This is the rear axle of a push-along toy with a geared drive. All positions are along the axle from its middle.

- It turns in plastic bearings of 2.1 bore, with outer faces at +6.7 and -6.7.
- A partition with a 2.2 hole has its gear-side face at -0.8.
- A gear with a 1.98 bore, 5.3 long, is pressed on from the plus end. It must stop at -0.1, and the axle must float only 0.1 towards the partition.
- A wheel hub is then pressed on each end. Its blind bore is 1.78, running from 15.7 to 23.0. The wheels' mid-planes are at 20.6.
- Each wheel carries 10 N. The drive torque reaches 39 N mm.
- Indoor use, 200,000 a year.

Bending decides the diameter. A load of 10 N acts 13.9 outside the bearing's face, giving 139 N mm. On 2 mm steel that is about 180 MPa; on 1.5 it would be about 420, and the axle would bend.

At this volume I cold head it from 2 mm C10C wire, which wastes no metal. A collar of 3 diameter and 0.6 thick runs from -0.7 to -0.1. The gear is pressed home against one face, and the other keeps 0.1 from the partition, whose hole is too small for it.

The last 7.3 at each end is reduced to 1.8. The gear's 1.98 bore can then pass over the hubs' knurls without being scraped. The overall length of 46 lets both ends bottom in their hubs, which sets the track. The tips have 0.3 chamfers to start the press fits.

A smooth axle can't be relied on to carry the 39 N mm: its press fits would have only 0.02 of interference, which the scatter of moulded bores can use up. So it has straight knurls of 12 crests, rolled on after heading: 2.08 over the crests from 0.5 to 4.7 for the gear, and 1.88 from 16.5 to 22.5 at each end for the hubs.

The crests bite 0.05 into the bores. At the gear, 39 N mm is 39 N at a radius of 1, on 12 flanks of 4.2 by 0.05, or 2.5 mm²: about 15 MPa. If one hub takes all the torque, it is 43 N on 3.6 mm²: about 12 MPa. Bores 0.05 too wide would halve the bite and double these to 31 and 24 MPa. The acetal gear yields at about 60 and the ABS hubs at about 40, so the knurls hold. Their grooves leave 1.92 of steel under the gear, where bending makes about 200 MPa instead of 180; the axle bears that too.

The part in CadQuery (millimetres):

```python
"""Axle."""

import math

import cadquery as cq

LEAD = 0.3
PIN_D = 2

PARTITION_X = (-1.9, -0.8)
END_FLOAT = 0.1  # the axle's play toward the partition
GEAR_FROM = PARTITION_X[1] + END_FLOAT
AXLE_L = 46
COLLAR_D, COLLAR_T = 3, 0.6  # the gear is pressed home against the collar
AXLE_END_D, AXLE_END_L = 1.8, 7.3  # the axle gear slips over the hubs' knurls
GEAR_KNURL, HUB_KNURL = (0.5, 4.7), (16.5, 22.5)
KNURL_H, KNURL_CRESTS = 0.04, 12  # rolling raises the crests as far as it sinks the grooves


def shaft_profile(d, length, collar, end_d=0, end_l=0):
    """A shaft about its middle, with a collar that starts at a level, and thinner ends."""
    r, tip, end = d / 2, (end_d or d) / 2, length / 2
    steps = [(r, end - end_l - LEAD), (tip, end - end_l)] if end_d else []
    upper = [*steps, (tip, end - LEAD), (tip - LEAD, end), (0, end)]
    return [
        *((a, -z) for a, z in reversed(upper)),
        (r, collar),
        (COLLAR_D / 2, collar),
        (COLLAR_D / 2, collar + COLLAR_T),
        (r, collar + COLLAR_T),
        *upper,
    ]


def knurl(shaft, d, start, end):
    """A straight knurl, rolled into a shaft of that diameter."""
    ring = []
    for k in range(2 * KNURL_CRESTS):
        r = d / 2 + (-KNURL_H if k % 2 else KNURL_H)
        angle = math.pi * k / KNURL_CRESTS
        ring.append((r * math.cos(angle), r * math.sin(angle)))
    plane = cq.Workplane("XY", origin=(0, 0, start))
    # The smooth skin gives way to the knurled one
    skin = plane.circle(d).circle(d / 4).extrude(end - start)
    return shaft.cut(skin).union(plane.polyline(ring).close().extrude(end - start))


AXLE_PROFILE = shaft_profile(PIN_D, AXLE_L, GEAR_FROM, AXLE_END_D, AXLE_END_L)

axle = cq.Workplane("XZ").polyline(AXLE_PROFILE).close().revolve(360, (0, 0, 0), (0, 1, 0))
axle = knurl(axle, PIN_D, *GEAR_KNURL)
axle = knurl(axle, AXLE_END_D, *HUB_KNURL)
axle = knurl(axle, AXLE_END_D, -HUB_KNURL[1], -HUB_KNURL[0])

result = axle
```
